The tilt motor of an antenna turntable drives its worm through a pair of spur gears. Please design the one on the motor. The datum is the outer face of the motor's mounting plate.

The motor's shaft is 8 mm thick and ends 16 mm out. From 1 mm outward it has a flat 3.5 mm from its centre. The mating steel gear has 60 teeth of module 1 and 20° pressure angle, between 10 and 19 mm out, on a parallel axis 50 mm away. The worm must turn at two thirds of the motor's speed.

A cover leaves 23 mm of radius round the shaft, and its inside is 23.5 mm out. The motor gives up to 3 N·m in either direction and runs at up to 225 rpm. The gears run greased, indoors. 40 a year.

Two thirds of the motor's speed and 50 mm between the axes leave one answer: 40 teeth of module 1. The tips are 42 mm across, which clears the cover by 2 mm.

Tooth force is 3/0.02 = 150 N. On 9 mm of width that gives about 43 MPa at the root, so C45 is enough as hobbed.

The teeth must lie 10 to 19 mm out, while most of the shaft lies lower. A 20 mm hub, 9 mm long, therefore reaches back toward the plate and stops 1 mm short of it. It takes an M4 set screw halfway along, square on the shaft's flat. The screw can be reached from the side, clear of the teeth, and slackened to line the gear up with its mate.

The narrow hub also lets the hob run out past the teeth.

CAD program (CadQuery, mm):

```python
"""Motor gear. z = 0 is the hub's free end, 1 mm out from the mounting plate's outer face; Z points away from the plate."""

import math
import cadquery as cq


def polar(radius, angle):
    return radius * math.cos(math.radians(angle)), radius * math.sin(math.radians(angle))


lead_in = 0.5
motor_shaft = 8
backlash = 0.08
spur_module = 1
spur_small = 40
spur_hub = 9
spur_l = 18
hub_d = 20


def teeth_outline(module, teeth, z=0):
    """20 degree involute teeth, one of them on +X."""
    pitch, alpha = module * teeth / 2, math.radians(20)
    base, root, tip = pitch * math.cos(alpha), pitch - 1.25 * module, pitch + module
    start = max(base, root)
    middle = (start + pitch) / 2 + 0.3 * module

    def flank(r, side, k):
        roll = math.acos(min(base / r, 1))
        half = math.pi / 2 / teeth - backlash / 2 / pitch - math.tan(roll) + roll + math.tan(alpha) - alpha
        return polar(r, 360 * k / teeth + side * math.degrees(half))

    outline = cq.Workplane("XY", origin=(0, 0, z)).moveTo(*flank(root, 1, -1))
    for k in range(teeth):
        outline = outline.lineTo(*flank(root, -1, k))
        if root < base:
            outline = outline.lineTo(*flank(start, -1, k))
        outline = (
            outline.threePointArc(flank(middle, -1, k), flank(tip, -1, k))
            .lineTo(*flank(tip, 1, k))
            .threePointArc(flank(middle, 1, k), flank(start, 1, k))
        )
        if root < base:
            outline = outline.lineTo(*flank(root, 1, k))
    return outline.close()


hub = cq.Workplane("XY").circle(hub_d / 2).extrude(spur_hub).faces("<Z").edges().chamfer(lead_in)

# the shaft's bore, opening out at both ends
r = motor_shaft / 2
bore = (
    cq.Workplane("XZ")
    .polyline([
        (0, 0),
        (r + lead_in, 0),
        (r, lead_in),
        (r, spur_l - lead_in),
        (r + lead_in, spur_l),
        (0, spur_l),
    ])
    .close()
    .revolve(360, (0, 0), (0, 1))
)

# radial hole from the hub's +Y side into the bore
cross_hole = cq.Workplane("XZ", origin=(0, 0, spur_hub / 2)).circle(4 / 2).extrude(-hub_d)

result = (
    teeth_outline(spur_module, spur_small, spur_hub)
    .extrude(spur_l - spur_hub)
    .union(hub)
    .cut(bore)
    .cut(cross_hole)
)
```
